Rain and dust must stay out of the electrical boxes on a building-site machine, and this part seals each box's removable flat cover, 264 mm wide and 303 mm high, at a rate of 400 a year. Measured from the cover's centre, six M5 screws hold it, 122 mm to each side at mid-height and 134.5 mm above and below; the box offers flat lips from 109 to 129 mm out on the two upright sides, but only the 3 mm edges of its end plates, 148.5 to 151.5 mm up and down, at the top and bottom. The cover is often taken off for service, and neither it nor the welded box is truly flat.

Two uneven sheet-metal faces and light screws call for a soft seal. I use 3 mm foam, meant to be squeezed to 2 mm, so it can follow about a millimetre of unevenness. A steel-rule die cuts the outline, window and holes in one stroke, and the die is cheap enough for 400 a year. Glued to the cover, the gasket comes off with it.

It is one closed frame, so there are no corner joints to leak. The upright sides are 22 mm wide, which covers all but 1 mm of the flat lips and leaves foam on both sides of each 6 mm screw hole. The top and bottom strips are 10 mm wide. Only 3 mm of steel bears on them, and the rest gives the glue more area on the cover.

The part in CadQuery (millimetres):

```python
"""Cover gasket."""

import cadquery as cq

BOX_Y = 250
BOX_Z = 778
BOX_LONG = 270
BOX_HIGH = 297
BOX_T = 3
COVER_SCREWS = [(BOX_Y + s * 122, BOX_Z + z) for s in (-1, 1) for z in (14, BOX_HIGH / 2, BOX_HIGH - 14)]
GASKET_T = 3
GASKET_W = (22, 10)
GASKET_R = 4
GASKET_HOLE = 6


def rounded_plate(width, height, radius):
    """A plate with round corners, centred on the YZ plane."""
    return cq.Workplane("YZ").rect(width, height).extrude(GASKET_T / 2, both=True).edges("|X").fillet(radius)


long, high = BOX_LONG - 2 * BOX_T, BOX_HIGH + 2 * BOX_T
window = rounded_plate(long - 2 * GASKET_W[0], high - 2 * GASKET_W[1], GASKET_R)

result = (
    rounded_plate(long, high, GASKET_R)
    .cut(window)
    .faces(">X")
    .workplane(origin=(0, 0, 0))
    .pushPoints([(y - BOX_Y, z - BOX_Z - BOX_HIGH / 2) for y, z in COVER_SCREWS])
    .hole(GASKET_HOLE)
)
```
